- Part of the frame of a raised service platform. It links the main platform's edge joist to the outer joist of a side wing and carries one end of the wing's floor plate.
- The two joists that it joins are parallel, with 770 mm between their faces. Both are 50 mm wide and 100 mm high, and their tops lie 4,995 mm above the shop floor.
- The wing's floor plate, 5 mm thick, lies on the outer joist and on the short joists at both ends of the wing. It stops at the face of the main platform's edge joist, which carries the main floor plate.
- Load: 2 kN at any point of the wing. At the wing's near corner the outer joist has no post under it; the nearest is about 1.4 m away. Assume that the short joist alone holds that corner up from the main platform.
- Indoors, with dust.
- Quantity: 40 a year, one at each end of the wing.

The joist has to meet two others of 100 mm height and lie flush with them under the floor plate, so it has the same height. I saw it from stock rectangular tube, 50 × 100 × 6 in S235, square at both ends and 770 mm long. It is welded in and painted.

The near corner decides the strength. With 2 kN on the outer joist's far edge, the short joist acts as a bracket from the main platform: 2,000 × 820 = 1.64 kN m at its root. Stood on edge, the tube has a modulus of about 37,300 mm³, so it sees 44 MPa, far below S235's 235.

A closed tube also resists twisting when somebody steps on the floor plate beside it, which an open channel would do poorly. Its 50 mm width gives the plate a flat seat along the wing's end.

The short joists don't hold up the plate's edge along the main platform. Between them that edge lies on nothing, and 5 mm plate would sag there underfoot. It must be welded to the edge of the main floor plate along the whole seam.

The model, in build123d:

```python
"""Short joist, along x from the face of the main platform's edge joist. z = 0 is its mid-height, 4,945 mm above the shop floor."""

from math import atan2, cos, degrees, dist, radians, sin, tan
from build123d import *

JOIST = (50, 100, 6)
DECK_FRONT = -1475
WING_FRONT = -655
CUT = Mode.SUBTRACT
WAYS = {"X": (1, 0, 0), "Y": (0, 1, 0), "Z": (0, 0, 1)}


def across(axis, at):
    """The sketch plane square to an axis; its coordinates are (y, z), (x, z) or (x, y)."""
    return {"X": Plane.YZ.offset(at), "Y": Plane.XZ.offset(-at), "Z": Plane.XY.offset(at)}[axis]


def radial(r, angle, about=(0, 0)):
    return about[0] + r * cos(radians(angle)), about[1] + r * sin(radians(angle))


def heading(a, b):
    return degrees(atan2(b[1] - a[1], b[0] - a[0]))


def rectangle(u0, u1, v0, v1, r=0):
    return [(u0, v0, r), (u1, v0, r), (u1, v1, r), (u0, v1, r)]


def centred(u, v, r=0):
    return rectangle(-u, u, -v, v, r)


def outline(plane, corners):
    """A sketch through corners (u, v) or (u, v, radius)."""
    ends = []
    for before, p, after in zip([corners[-1], *corners], corners, [*corners[1:], corners[0]]):
        r = p[2] if len(p) > 2 else 0
        turn = (heading(p, after) - heading(before, p) + 180) % 360 - 180
        reach, rise = r * tan(radians(abs(turn) / 2)), r / cos(radians(turn / 2)) - r
        inward = heading(before, p) + turn / 2 + (90 if turn > 0 else -90)
        ends.append((radial(reach, heading(p, before), p), radial(rise, inward, p), radial(reach, heading(p, after), p)))
    with BuildSketch(plane) as sketch:
        with BuildLine():
            for (a, middle, b), following in zip(ends, [*ends[1:], ends[0]]):
                if dist(a, b) > 1e-6:
                    ThreePointArc(a, middle, b)
                if dist(b, following[0]) > 1e-6:
                    Line(b, following[0])
        make_face()
    return sketch.sketch


def prism(axis, corners, a, b, mode=Mode.ADD):
    extrude(outline(across(axis, a), corners), amount=b - a, dir=WAYS[axis], mode=mode)


def box_tube(axis, size, a, b):
    """A hollow section (side, wall) or (width, height, wall)."""
    u, v, t = size[0] / 2, size[-2] / 2, size[-1]
    prism(axis, centred(u, v, 1.5 * t), a, b)
    prism(axis, centred(u - t, v - t, 0.5 * t), a, b, CUT)


size = JOIST
length = WING_FRONT - DECK_FRONT - JOIST[0]

with BuildPart() as part:
    box_tube("X", size, 0, length)

result = part.part
```
